Output flange of a robot's hollow wrist; a gripper hangs from it. Heights are from its underside, angles from one common line.

- Above: a reducer's carrier, face at 18 mm, rim 176 mm across, with twelve M8 threads 16 deep on a 146 circle, the first at 15°. The reducer's case and seal, which don't turn with the flange, begin at 25 mm.
- Through the middle: a cable tube 68 across, ending at 7 mm. Its collar, 92 across and 5 thick, is held against the carrier.
- Below: an adapter with an 80 mm spigot 5 high, and a 10 mm dowel 8 high at radius 50, 15°. Its twelve M12 screws on a 125 circle, the first at 0°, reach 15 mm up.
- At the side: a gauge's sprung pin, 6 mm, touches at radius 96, height 14, 135°, and must find zero there.
- Load: 240 kg hanging, 2,400 N m of turning and 3,000 N m of tilting.
- 60 a year.

Two bolt circles must share a thin ring, so I turn it from 42CrMo4, whose threads bear the tilting load in the 15 mm that the screws reach. Tilting puts 2 × 3,000 / (12 × 0.0625) = 8 kN on the fullest M12.

- The disc is 192 across and 24 high. Its top 6 mm form a rim that centres the carrier.
- A recess 93 across and 5 deep takes the tube's collar, so the carrier traps it without further screws.
- The M8 screws come from below, with heads sunk 9 mm, so that the adapter lies flat. They stand between the M12 threads, with 7.5 mm of metal left. Their grip alone passes on the turning: at a friction of 0.15 each must clamp with 2,400 / (12 × 0.15 × 0.073) = 18.3 kN. Class 8.8 gives about 17 kN, so they must be of class 12.9, which gives about 29 kN at its full torque.
- The M12 threads go right through, which is simple to tap.
- The dowel hole is blind and 9 deep, because the collar's recess begins above it.
- A drilled notch in the disc's side, 1 mm deep at its full 6 mm width and 2.8 mm at the drill's point, marks zero for the gauge.

Both faces are turned, the holes follow in a jig and on the mill, and the flange is blackened.

The model, in CadQuery:

```python
"""Tool flange."""

import math
import cadquery as cq


def polar(radius, angle, about=(0, 0)):
    return (about[0] + radius * math.cos(math.radians(angle)), about[1] + radius * math.sin(math.radians(angle)))


FLANGE_DROP = 250
CARTRIDGE_BEARING = 135  # in degrees about the axis
NOTCH_AT = (96, -4)  # radius, and height over the carrier's face
NOTCH_D = 6
CLEAR = 9
DRILL_POINT = 118
LEAD_IN = 1
PILOT_DEPTH = 6
CARRIER_R = 88
CARRIER_BOLTS = (73, 12)  # circle radius, count
CARRIER_FACE = -232
FLANGE_CIRCLE = 125
TUBE_R = 34
TUBE_COLLAR = (12, 5)
FLANGE_R, FLANGE_BORE, FLANGE_DOWEL = 96, (80, 6), (10, *polar(50, 15))


def drill_point(radius):
    return radius / math.tan(math.radians(DRILL_POINT / 2))


FLANGE_T = CARRIER_FACE + FLANGE_DROP
TOP = FLANGE_T + PILOT_DEPTH
COLLAR_R = TUBE_R + TUBE_COLLAR[0] + 0.5
BORE_R = FLANGE_BORE[0] / 2

FLANGE_PROFILE = [
    (BORE_R + LEAD_IN, 0),
    (FLANGE_R - 1, 0),
    (FLANGE_R, 1),
    (FLANGE_R, TOP - 1),
    (FLANGE_R - 1, TOP),
    (CARRIER_R + LEAD_IN, TOP),
    (CARRIER_R, TOP - LEAD_IN),
    (CARRIER_R, FLANGE_T),
    (COLLAR_R + LEAD_IN, FLANGE_T),
    (COLLAR_R, FLANGE_T - LEAD_IN),
    (COLLAR_R, FLANGE_T - TUBE_COLLAR[1]),
    (TUBE_R, FLANGE_T - TUBE_COLLAR[1]),
    (TUBE_R, FLANGE_BORE[1]),
    (BORE_R, FLANGE_BORE[1]),
    (BORE_R, LEAD_IN),
]


def make_tool_flange():
    flange = (
        cq.Workplane("XZ")
        .polyline(FLANGE_PROFILE)
        .close()
        .revolve(360, (0, 0), (0, 1))
        # carrier bolts
        .faces("<Z")
        .workplane(origin=(0, 0, 0))
        .polarArray(CARRIER_BOLTS[0], 180 / CARRIER_BOLTS[1], 360, CARRIER_BOLTS[1])
        .cboreHole(CLEAR, 14, 9)
        # tool threads
        .faces("<Z")
        .workplane(origin=(0, 0, 0))
        .polarArray(FLANGE_CIRCLE / 2, 0, 360, 12)
        .hole(12)
    )

    # reamed dowel hole
    reamed, core = FLANGE_DOWEL[0] / 2, (FLANGE_DOWEL[0] - 0.3) / 2
    dowel = (
        cq.Workplane("XZ")
        .polyline([(0, -1), (reamed, -1), (reamed, 9), (core, 9), (core, 10), (0, 10 + drill_point(core))])
        .close()
        .revolve(360, (0, 0), (0, 1))
        .translate((FLANGE_DOWEL[1], FLANGE_DOWEL[2], 0))
    )

    # mastering notch
    radius, height = NOTCH_AT
    notch = (
        cq.Workplane("XY")
        .polyline([
            (radius + 1, 0),
            (radius + 1, NOTCH_D / 2),
            (radius - 1, NOTCH_D / 2),
            (radius - 1 - drill_point(NOTCH_D / 2), 0),
        ])
        .close()
        .revolve(360, (0, 0), (1, 0))
        .rotate((0, 0, 0), (0, 0, 1), CARTRIDGE_BEARING)
        .translate((0, 0, FLANGE_T + height))
    )
    return flange.cut(dowel).cut(notch)


result = make_tool_flange()
```
